- Covers the electronics on a drone's back, between an engine hump in front and a radome behind; it comes off for service.
- Datum: front seam, centreline, crown. The crown is level.
- Hump at the seam: 194 mm wide. Radome, 264 mm aft: 240 mm wide, steep sides. Both have 2 mm walls and are removed separately.
- The fuselage deck lies 101 mm below the crown in front, 79 mm behind; the wing roots run into the sides.
- M4 screws into the wing roots: 120 off centre, 49 down, 212 and 250 aft; the faces of their threaded lugs lie 116 off centre. One M4 comes down through the hump, 20 ahead of the seam, through a pad 4 mm deep whose top lies 1.8 above the crown.
- Two switches with 6 mm threaded necks, one a side: 186 aft, 37 down.
- Rain must stay out.
- Yearly: 12.

The shape changes from a rounded hump to a boxy radome while it fits over deck and wing roots. At 12 a year that calls for printing, so I sinter it in PA12 with a 2 mm wall and paint it. It is cut 0.4 mm clear of deck and wings, so it lifts off freely once hump and radome are away and the tape along its foot is peeled off.

The seams face the slipstream and the rain. At both ends a lip 1.5 mm thick reaches 12 mm under the neighbour, 1.4 mm below its inner face. Foam tape 2 mm thick lies in that gap and is squeezed by 30%.

The foot has no such lip. Left open, its 0.4 mm gap along deck and wings would let rain in, since the wing roots slope down toward it. So I close it from outside on both sides, from seam to seam, with weatherproof tape 20 mm wide. Half the width sticks to the fairing, where it ends below the side screws. The tape is renewed each time the fairing comes off.

Four side screws sit in thickened pads with sunk seats. In front, a tongue runs on under the hump and carries a threaded insert, so a single screw from above holds hump and fairing together.

At each switch the wall is built up to a flat 3 mm pad with a 6.3 mm hole, which gives the nut a square seat on the curved side.

CAD program (CadQuery, mm):

```python
"""Dorsal fairing, drawn where it sits on the aircraft: x runs toward the left wing, y aft and z up.

The brief's datum (front seam, centreline, crown) lies at x = 0, y = 600, z = 375.
"""

import math
import cadquery as cq

SIDES = (1, -1)  # left, right
THRUST_Z = 140  # height at which the fuselage's upper and lower halves meet
BOND = 0.15  # glue line
SKID_T = 6
BELLY = SKID_T + BOND
COWL_END, BOOM_END = 336, 2660
FUSELAGE = ((COWL_END, 190, BELLY, 258, 6, 7), (480, 190, BELLY, 264, 4.6, 7), (620, 190, BELLY, 276, 3.8, 7),
            (780, 190, BELLY, 292, 4, 7), (920, 190, BELLY, 297, 4, 7), (1100, 190, BELLY, 297, 4, 7),
            (1340, 180, BELLY, 292, 3.8, 7), (1520, 156, 22, 286, 3.4, 5), (1750, 118, 60, 276, 3, 3.2),
            (2000, 84, 86, 258, 2.6, 2.6), (2300, 56, 98, 232, 2.3, 2.3), (BOOM_END, 40, 102, 192, 2.2, 2.2))
LEAN = 0.055
WALL = 2  # of hump, fairing and radome
SPINE_FOOT, HUMP_END, FAIRING_END, COVER_X, COVER_TOP = 238, 600, 864, 120, 375
HUMP = ((82, 18, 245, 2.2, 10), (100, 48, 271, 2.2, 20), (135, 70, 308, 2.2, 26), (180, 86, 342, 2.3, 28), (240, 95, 370, 2.4, 28),
        (310, 97, 385, 2.4, 28), (420, 97, 388, 2.4, 24), (520, 97, 382, 2.6, 16), (HUMP_END, 97, COVER_TOP, 3, 10))
DORSAL = (HUMP[-1], (680, 108, COVER_TOP, 5, 6), (770, COVER_X, COVER_TOP, 8, 0), (FAIRING_END, COVER_X, COVER_TOP, 8, 0))
PAD, SEAT = 4, 1  # under a cover screw: depth of the lug's face, and of the head's seat
LAP = 12
LAP_T = 1.5
LAP_GAP = 1.4
ROOT = (225, 712, 273)
DIHEDRAL = 2
CHORD = 510
SKIN = 0.4
FLAT = 0.6
ARCS = {1: ((10.5, 42), (35, 22), (140, 13), (480, 12), (1450, None)), -1: ((10.5, 60), (40, 17), (170, 9), (900, None))}
SWITCH_AT = (786, 338)


def peg(at, d, z0, z1):
    """A cylinder along the z of a place."""
    return cq.Workplane(at).workplane(offset=z0).circle(d / 2).extrude(z1 - z0)


def curve(points):
    return cq.Edge.makeSpline(points, parameters=list(range(len(points))))


def between(rows, steps, s):
    """The row at s on curves that pass through the given rows without overshooting them."""
    rates = [[(v - u) / h for u, v in zip(a, b)] for a, b, h in zip(rows, rows[1:], steps)]
    slopes = [rates[0], *([2 * p * q / (p + q) if p * q > 0 else 0 for p, q in zip(a, b)] for a, b in zip(rates, rates[1:])), rates[-1]]
    k = 0
    while k < len(steps) - 1 and s > steps[k]:
        s, k = s - steps[k], k + 1
    t, h = s / steps[k], steps[k]
    return tuple((1 + 2 * t) * (1 - t) ** 2 * a + t * (1 - t) ** 2 * h * p + t * t * (3 - 2 * t) * b + t * t * (t - 1) * h * q
                 for a, b, p, q in zip(rows[k], rows[k + 1], slopes[k], slopes[k + 1]))


def row_at(rows, y):
    return between(rows, [b[0] - a[0] for a, b in zip(rows, rows[1:])], y - rows[0][0])


def even(rows, count):
    """Rows at even steps along the surface."""
    steps = [math.hypot(b[0] - a[0], max(abs(b[1] - a[1]), abs(b[2] - a[2]))) for a, b in zip(rows, rows[1:])]
    return [between(rows, steps, sum(steps) * k / (count - 1)) for k in range(count)]


def hollow(rows, wall, past=(1, 1)):
    """Rows for the room inside a wall: set back where the surface faces fore or aft, and run on past open ends."""
    out = []
    for a, r, b in zip([rows[0], *rows], rows, [*rows[1:], rows[-1]]):
        grow = max(b[1] - a[1], b[2] - a[2], key=abs)
        out.append((r[0] + wall * grow / math.hypot(grow, b[0] - a[0]), *r[1:]))
    return [(rows[0][0] - past[0], *rows[0][1:]), *out[1:-1], (rows[-1][0] + past[1], *rows[-1][1:])]


def quarter(w, h, n, wall, lean, count):
    """Points at even steps from (w, 0) to (0, h) on a superellipse of fullness n, moved in by wall."""
    turns = [math.pi / 2 * (1 - math.cos(math.pi * k / 240)) / 2 for k in range(240)]
    fine = [((w - lean * z) * math.cos(t) ** (2 / n), z) for t in turns for z in [h * math.sin(t) ** (2 / n)]] + [(0, h)]
    run = [0]
    for a, b in zip(fine, fine[1:]):
        run.append(run[-1] + math.dist(a, b))
    points = [(w - wall, 0)]
    i = 0
    for k in range(1, count):
        s = run[-1] * k / count
        while run[i + 1] <= s:
            i += 1
        (x0, z0), (x1, z1), step = fine[i], fine[i + 1], run[i + 1] - run[i]
        f = (s - run[i]) / step
        points.append((x0 + (x1 - x0) * f - wall * (z1 - z0) / step, z0 + (z1 - z0) * f + wall * (x1 - x0) / step))
    return points + [(0, h - wall)]


def arch(row, up, wall=0.0, lean=0.0, mid=THRUST_Z, count=14):
    """The upper (up = 1) or lower half of a row's outline, from +x to -x."""
    y, w, z0, z1, n_top, n_low = row
    half = quarter(w, z1 - mid if up > 0 else mid - z0, n_top if up > 0 else n_low, wall, lean, count)
    return curve([cq.Vector(x, y, mid + up * z) for x, z in half + [(-x, z) for x, z in half[-2::-1]]])


def fuselage_rows(y0=COWL_END, y1=BOOM_END):
    count = 4 + round((y1 - y0) / 51)
    return [row_at(FUSELAGE, y0 + (y1 - y0) * k / (count - 1)) for k in range(count)]


def fuselage(y0, y1, wall=-BOND):
    """A stretch of the fuselage as a solid: with room for a glue line round it, or as far in as wall."""
    sections = [cq.Wire.assembleEdges([arch(r, up, wall, LEAN) for up in (1, -1)]) for r in fuselage_rows(y0, y1)]
    return cq.Workplane(obj=cq.Solid.makeLoft(sections))


def spine_section(row, wall):
    y, w, top, n, flare = row
    h = top - SPINE_FOOT
    crown = [(x, top - 0.52 * h + z) for x, z in quarter(w, 0.52 * h, n, wall, 0, 9)]
    skirt = [(w + flare * out - wall * (1 + out * flare / 40), SPINE_FOOT + h * up - (up < 0) * (6 + wall))
             for out, up in ((1.4, -0.02), (0.62, 0.08), (0.2, 0.19), (0.03, 0.29), (0, 0.385))]
    half = skirt + crown
    outline = curve([cq.Vector(x, y, z) for x, z in half + [(-x, z) for x, z in half[-2::-1]]])
    return cq.Wire.assembleEdges([outline, cq.Edge.makeLine(outline.endPoint(), outline.startPoint())])


def spine(rows, wall=0.0):
    return cq.Workplane(obj=cq.Solid.makeLoft([spine_section(r, wall) for r in rows]))


def along(angle):
    return cq.Vector(math.cos(math.radians(angle)), math.sin(math.radians(angle)), 0)


def skin_line(up, depth=0.0):
    """The wing's upper or lower line, depth inside the skin: start, middle and end of each arc, and its aft end."""
    p, heading, arcs = cq.Vector(0, 0, 0), 90, []
    for radius, angle in ARCS[up]:
        centre = p + along(heading) * FLAT + along(heading - 90) * radius
        if angle is None:
            aim = cq.Vector(CHORD, SKIN + 0.05, 0) - centre
            angle = heading - math.degrees(math.atan2(aim.y, aim.x) - math.asin(radius / aim.Length))
        arcs.append([centre + along(heading + 90 - angle * f) * (radius - depth) for f in (0, 0.5, 1)])
        heading -= angle
        p = centre + along(heading + 90) * radius
    end = cq.Vector(CHORD, SKIN + 0.05, 0) + along(heading - 90) * depth
    return [[(v.x, up * v.y) for v in arc] for arc in arcs], (end.x, up * end.y)


def wing_root(length, depth=0.0):
    """The left wing's inner end, run inward from its root."""
    upper, upper_end = skin_line(1, depth)
    lower, lower_end = skin_line(-1, depth)
    tilt = math.radians(DIHEDRAL)
    plane = cq.Plane(origin=ROOT, xDir=(0, 1, 0), normal=(math.cos(tilt), 0, math.sin(tilt)))
    outline = cq.Workplane(plane).moveTo(*lower[0][0])
    for a, m, b in upper:
        outline = outline.lineTo(*a).threePointArc(m, b)
    outline = outline.lineTo(*upper_end).lineTo(*lower_end)
    for a, m, b in reversed(lower):
        outline = outline.lineTo(*b).threePointArc(m, a)
    return outline.close().extrude(-length)


def sideways(x, y, z, side=1):
    """A screw's place on a side wall: its z points outward and its y up."""
    return cq.Plane(origin=(side * x, y, z), xDir=(0, side, 0), normal=(side, 0, 0))


HUMP_TOP_SCREW = (0, HUMP_END - LAP - 8, row_at(HUMP, HUMP_END - LAP - 8)[2])
FAIRING_SCREWS = [sideways(COVER_X, y, 326, s) for y in (812, 850) for s in SIDES]
LAPS = {"Hump tape": (HUMP_END + 0.4, -1), "Cover tape": (FAIRING_END, 1)}  # the fairing's ends, and the way that each lap points


def hoop(y0, y1, outer, inner):
    """A band between two depths under the outside of hump and covers."""
    y0, y1 = sorted((y0, y1))
    if y0 < HUMP_END:
        rows = hollow(even(HUMP, 16), WALL)[1:]
        y1 = min(y1, HUMP_END + 0.9)
        stretch = cq.Workplane("XY", origin=(0, (y0 + y1) / 2, 300)).box(400, y1 - y0, 200)
        return spine(rows, outer).intersect(stretch).cut(spine(rows, inner))

    def rows(past):
        return [(y, *row_at(DORSAL, min(y, FAIRING_END))[1:]) for y in (y0 - past, y1 + past)]

    return spine(rows(0), outer).cut(spine(rows(0.5), inner))


def make_dorsal_fairing():
    rows = even(((HUMP_END + 0.4, *DORSAL[0][1:]), *DORSAL[1:]), 16)
    seat = WALL + LAP_GAP
    laps = cq.Workplane("XY")
    for end, toward in LAPS.values():
        laps = laps.add(hoop(end - toward, end + toward * LAP, seat, seat + LAP_T))
        laps = laps.add(hoop(end - 2.5 * toward, end - 0.2 * toward, WALL / 2, seat + LAP_T + 1))
    fairing = spine(rows).cut(spine(hollow(rows, WALL), WALL)).union(laps)

    # The gap that these two cuts leave along deck and wing roots is taped over from outside, against rain
    fairing = fairing.cut(fuselage(570, 900, -0.4))
    root = wing_root(150, -0.4)
    fairing = fairing.cut(root).cut(root.mirror("YZ"))

    tongue = (
        cq.Workplane("YZ", origin=HUMP_TOP_SCREW)
        .polyline([
            (-7, -PAD - 10), (LAP + 20, -PAD - 10),
            (LAP + 20, -WALL - 0.5), (LAP + 9, -WALL - 0.5),
            (LAP + 9, -PAD - LAP_T), (7, -PAD - LAP_T),
            (7, -PAD), (-7, -PAD),
        ])
        .close()
        .extrude(8, both=True)
    )
    fairing = fairing.union(tongue)

    # Seat for an M4 heat-set insert
    fairing = fairing.cut(peg(cq.Plane(origin=HUMP_TOP_SCREW), 5, -PAD - 8.5, -PAD + 1))

    for at in FAIRING_SCREWS:
        fairing = (
            fairing.union(peg(at, 13, -PAD, -1.6))
            .cut(peg(at, 8.5, -SEAT, 4))
            .cut(peg(at, 4.5, -PAD - 3, 0))
        )

    for switch in [sideways(COVER_X, *SWITCH_AT, s) for s in SIDES]:
        fairing = (
            fairing.union(peg(switch, 18, -2.4, 0.6))
            .cut(peg(switch, 6.3, -5, 2))
            .cut(peg(switch, 18, -6, -2.4))
        )
    return fairing


result = make_dorsal_fairing()
```
